- Covers a vacuum pump's exhaust flange when no line is connected. Things must not fall in, yet the pump may run with the cap on.
- The flange faces up, 24 mm above the oil case's flat top. It is 55 mm across with a 3 mm rim, and its back slopes in to a 44.5 mm neck.
- The neck is straight from 13 to 19.5 mm above the case.
- Gas comes up a 29 mm bore in the flange, at up to 16.7 l/s. It carries oil mist and water vapour, and should leave downward.
- The flange's sealing face lies within 52 mm diameter and must not be touched.
- The cap must not lift or rattle off, and must come off with a hand tool.
- An oil filling plug's seat begins 65 mm from the flange's axis.
- Indoors, in plain view; 1,000 a year.

Gas has to turn over the flange's rim and leave downward, so the cap is a hood, 80 mm across and 24 mm high. Its 55.3 mm bore drops over the flange. A ledge that begins at 52 mm diameter rests on the rim, outside the sealing face.

Above the flange 7 mm of height stays free. Six 16 mm vents, milled from below, cut through the ledge and open beside the rim. Where gas enters them the openings total 6 × 15 × 7 = 630 mm², close to the bore's 661 mm². The gas moves at about 27 m/s. Outside the vents 4 mm of wall remains.

Two M4 set screws reach the neck 4.5 mm above the cap's lower edge, just under the flange's rim, so the cap can't lift. They run between vents, with 4 mm of metal each side. The cap's lower edge hangs 13 mm above the case, which leaves the gas a way out.

It is turned from 303 bar, with a slightly domed top. Stainless stands the wet gas, and it can be polished where paint would suffer from oil.

The part in CadQuery (millimetres):

```python
"""Exhaust cap. A hood: the gas passes over the flange and down the vents. Two set screws hold it under the flange's rim."""

from math import sqrt
import cadquery as cq

CAP_D = 80
CAP_H = 24
CAP_CROWN = 220
CAP_EDGE = 4
CAP_CHAMFER = 1.5
CAP_WELL, CAP_ROOM, CAP_VENTS, CAP_VENT_D, CAP_VENT_PCD, CAP_SCREW_Z = 11, 18, 6, 16, 56, 4.5
KF_D = 55
CAP_SCREW_D = 4

CAP_BORE, CAP_LEDGE = KF_D + 0.3, KF_D - 3  # it bears outside the flange's sealing track

# The rounded edge is tangent to the rim and to the crown
edge_x = CAP_D / 2 - CAP_EDGE
edge_rise = sqrt((CAP_CROWN - CAP_EDGE) ** 2 - edge_x**2)  # above the crown's centre
crown_z = CAP_H - CAP_CROWN
scale = CAP_CROWN / (CAP_CROWN - CAP_EDGE)

cap = (
    cq.Workplane("XZ")
    .moveTo(0, CAP_ROOM)
    .lineTo(CAP_LEDGE / 2, CAP_ROOM)
    .lineTo(CAP_LEDGE / 2, CAP_WELL)
    .lineTo(CAP_BORE / 2, CAP_WELL)
    .lineTo(CAP_BORE / 2, 0)
    .lineTo(CAP_D / 2 - CAP_CHAMFER, 0)
    .lineTo(CAP_D / 2, CAP_CHAMFER)
    .lineTo(CAP_D / 2, crown_z + edge_rise)
    .tangentArcPoint((edge_x * scale, crown_z + edge_rise * scale), relative=False)
    .tangentArcPoint((0, CAP_H), relative=False)
    .close()
    .revolve(360, (0, 0, 0), (0, 1, 0))
)

vents = (
    cq.Workplane("XY")
    .polarArray(CAP_VENT_PCD / 2, 30, 360, CAP_VENTS)
    .circle(CAP_VENT_D / 2)
    .extrude(CAP_ROOM)
)

# Both set screws lie on one line across the cap
set_screws = (
    cq.Workplane("YZ", origin=(0, 0, CAP_SCREW_Z))
    .circle(CAP_SCREW_D / 2)
    .extrude(CAP_D, both=True)
)

result = cap.cut(vents).cut(set_screws)
```
